The battery of our drone sits on top of a moulded plastic tank, and it needs a tray there. The pack is 195 x 76 x 130 mm high and weighs 4.2 kg; allow 2 g.

From the middle of the four inserts named first below, x sideways and y rearward:
- Four M4 inserts at x = ±66, y = ±62, with 9 mm flanges that stand 1 mm proud. The moulding shrinks unevenly, so their diagonal may be up to 2.25 mm long or short. The tray must still end up centred.
- Battery centre at y = 8, its length along x.
- Two 20 mm straps, 1.5 mm thick, at x = ±30, pass over the pack and under the tray. They have room there: between x = ±45 the tank's top lies 35 mm lower than where the inserts sit. Under the end angles it lies 48 mm lower, which leaves room for their nuts.
- An angle stands at each end of the pack. Its foot covers x = 99.5 to 114.5 and is 30 mm long, with M3 screws at x = 108.5, 9 mm either side of the pack's centreline.

It gets wet with spray. 200 a year.

A flat plate does the job, so I rout it from 2 mm phenolic laminate, which is light and insulates under the cells. As a beam between the front and rear inserts, 82 N of battery stresses it to less than 20 MPa.

The main area is 168 x 150 mm. Only the end angles need more length, so two 30 mm wide wings carry them out to 229 mm overall, with 5 mm rounds where they leave the plate.

The uneven inserts decide the screw holes. Plain oversize holes would let the tray wander. Four slots of 6.5 x 4.5 mm point at the tray's middle instead. Each lets its M4 screw move 1.25 mm either way, 2.5 mm over the diagonal, against the 2.25 mm asked. Because they point four ways, they still centre the tray.

The strap slots lie close along the pack's sides, so the straps pull straight down. Two rows of small slots, 16 x 3 mm, run along the front and rear.

The part in build123d (millimetres):

```python
"""Battery tray."""

from math import atan2, degrees, hypot
from build123d import *

CLEAR = {3: 3.4, 4: 4.5, 5: 5.5}
PLATE_T = 2
PLATE_HOLE = 3.2
RAIL_X = 66
TRAY, TRAY_R, TRAY_SCREW_Y = (168, 150), 5, 62
TRAY_SLOT, TRAY_SLOT_X, TRAY_SLOT_Y = (16, 3), (22, 29, 36, 43, 72, 79), 58
TRAY_SCREW_SLOT = (6.5, CLEAR[4])  # under the screws' heads; they point at the tray's middle, so they take up the tank's shrinkage and still centre the tray
BATTERY, BATTERY_Y = (195, 76, 130), 8
STRAP_X, STRAP_W, STRAP_T = 30, 20, 1.5
STOP, STOP_L, STOP_SCREW, STOP_PAD = (15, 15, 2), 30, (9, 9), 2  # a padded angle at each end of the battery
STOP_X = BATTERY[0] / 2 + STOP_PAD


def four(x, y):
    return [(x, y), (-x, y), (-x, -y), (x, -y)]


def near(vertices, *points):
    """The corners of a sketch that lie nearest to these points."""
    return [min(vertices, key=lambda v: hypot(v.X - x, v.Y - y)) for x, y in points]


TRAY_HOLES = four(RAIL_X, TRAY_SCREW_Y)
STOP_HOLES = [(x, BATTERY_Y + y) for x, y in four(STOP_X + STOP_SCREW[0], STOP_SCREW[1])]

with BuildPart() as tray:
    with BuildSketch() as outline:
        RectangleRounded(*TRAY, TRAY_R)
        with Locations((0, BATTERY_Y)):
            RectangleRounded(2 * (STOP_X + STOP[0]), STOP_L, 2)
        fillet(near(outline.vertices(), *[(x, BATTERY_Y + y) for x, y in four(TRAY[0] / 2, STOP_L / 2)]), TRAY_R)
        with Locations(*STOP_HOLES):
            Circle(PLATE_HOLE / 2, mode=Mode.SUBTRACT)
        with Locations(*[p for x in TRAY_SLOT_X for p in four(x, TRAY_SLOT_Y)]):
            SlotOverall(*TRAY_SLOT, rotation=90, mode=Mode.SUBTRACT)
        with Locations(*[(x, BATTERY_Y + y) for x, y in four(STRAP_X, (BATTERY[1] + STRAP_T) / 2)]):
            SlotCenterToCenter(STRAP_W, TRAY_SLOT[1], mode=Mode.SUBTRACT)
        with Locations(*[Pos(x, y) * Rot(0, 0, degrees(atan2(y, x))) for x, y in TRAY_HOLES]):
            SlotOverall(*TRAY_SCREW_SLOT, mode=Mode.SUBTRACT)
    extrude(amount=PLATE_T)

result = tray.part
```
